Each drive wheel of a delivery robot hangs on two arms, one above the other. This part joins their front ends to the chassis. The datum is the middle of its sole; the wheel lies to the rear.

- Arm pins run across the robot: the lower one 7.5 mm to the rear and 35.6 mm up, the upper one 9.1 mm to the rear and 62.3 mm up.
- The arms are 20 mm high and end in forks 27.4 mm wide inside, with the web 15 mm from the pin. At rest they slope 7 degrees down and 15 up toward the pivot's rear, and they swing up to 13 degrees either way.
- Bought bushes for the 10 mm pins: 12 mm outside, 10 mm long, with a flange 1 mm thick, one from each side.
- Chassis plate: 6 mm steel, drilled as needed and reached from below.
- The wheel drives with up to 175 N, 48 mm to one side of the arms' middle plane.
- 12,000 a year.

Everything here is a matter of where two bores lie above a flat sole, so a plain block is enough. It is sawn from 6061-T6 flat bar and drilled, reamed and tapped in one jig. A die would save little on a piece this simple.

The block is 25 mm wide. With a 1 mm flange on each side it fills 27 of the fork's 27.4 mm. It is 36 mm long and 75 high. Its rear face stands only 18 mm behind the datum, to stay clear of the arms' webs, which leaves 2.9 mm of wall behind the upper bore.

The offset drive force twists the block on the plate with 175 × 0.048 = 8.4 N m. Two 4 mm pin holes on a diagonal, 27.8 mm apart, take that as 302 N each, so the position does not depend on friction. Two M6 threads, 16 mm deep on the other diagonal, hold it down. The bores' mouths are chamfered to start the bushes.

The part in FreeCAD (millimetres):

```python
"""Pivot block."""

import math
import FreeCAD as App
import Part
from FreeCAD import Vector

SIDES = (1, -1)
CHASSIS_Z = 36
CHASSIS_T = 6
CHASSIS_TOP = CHASSIS_Z + CHASSIS_T
SMALL_PIN = (4, 12)
WHEEL_D = 172
AXLE_Z = WHEEL_D / 2
ARM_L = 60
ARM_CENTRE = (-150, AXLE_Z)
KNUCKLES = ((-25, 70), (-25, 120))
ARM_SLOPES = tuple(math.atan2(z - ARM_CENTRE[1], y - ARM_CENTRE[0]) for y, z in KNUCKLES)
PIVOTS = tuple((y - ARM_L * math.cos(slope), z - ARM_L * math.sin(slope)) for (y, z), slope in zip(KNUCKLES, ARM_SLOPES))
ARM_HALF = 12.5
BLOCK, BLOCK_Y = (2 * ARM_HALF, 36, 75), -92
BLOCK_SCREWS, BLOCK_PINS = [(s * 5, s * 11) for s in SIDES], [(-s * 7, s * 12) for s in SIDES]
BUSH_D = 12


def blind_hole(x, y, d, depth, core, drilled):
    """A tapped hole up from the underside: the thread, then the tap drill with its point."""
    thread = Part.makeCylinder(d / 2, depth, Vector(x, y, 0))
    drill = Part.makeCylinder(core / 2, drilled - depth, Vector(x, y, depth))
    point = Part.makeCone(core / 2, 0, 0.3 * core, Vector(x, y, drilled))
    return thread.multiFuse([drill, point])


def pin_hole(x, y, d, depth):
    """A pin hole up from the underside, with the point of its drill."""
    hole = Part.makeCylinder(d / 2, depth, Vector(x, y, 0))
    return hole.fuse(Part.makeCone(d / 2, 0, 0.3 * d, Vector(x, y, depth)))


def bore_across(y, z, d):
    """A reamed bore with both mouths chamfered, through the block from side to side."""
    along = Vector(1, 0, 0)
    bore = Part.makeCylinder(d / 2, 2 * ARM_HALF - 1, Vector(0.5 - ARM_HALF, y, z), along)
    mouths = [
        Part.makeCone(d / 2 + 0.5, d / 2, 0.5, Vector(-ARM_HALF, y, z), along),
        Part.makeCone(d / 2, d / 2 + 0.5, 0.5, Vector(ARM_HALF - 0.5, y, z), along),
    ]
    return bore.multiFuse(mouths)


BLOCK_THREAD, BLOCK_DRILLED, BLOCK_PIN_DEPTH = 16, 18, 8
BLOCK_EYES = [(y - BLOCK_Y, z - CHASSIS_TOP) for y, z in PIVOTS]

pin = SMALL_PIN[0]
part = Part.makeBox(*BLOCK, Vector(-BLOCK[0] / 2, -BLOCK[1] / 2, 0))
for y, z in BLOCK_EYES:
    part = part.cut(bore_across(y, z, BUSH_D))
for x, y in BLOCK_SCREWS:
    part = part.cut(blind_hole(x, y, 6, BLOCK_THREAD, 5, BLOCK_DRILLED))
for x, y in BLOCK_PINS:
    part = part.cut(pin_hole(x, y, pin, BLOCK_PIN_DEPTH))

result = part.removeSplitter()
Part.show(result)
```
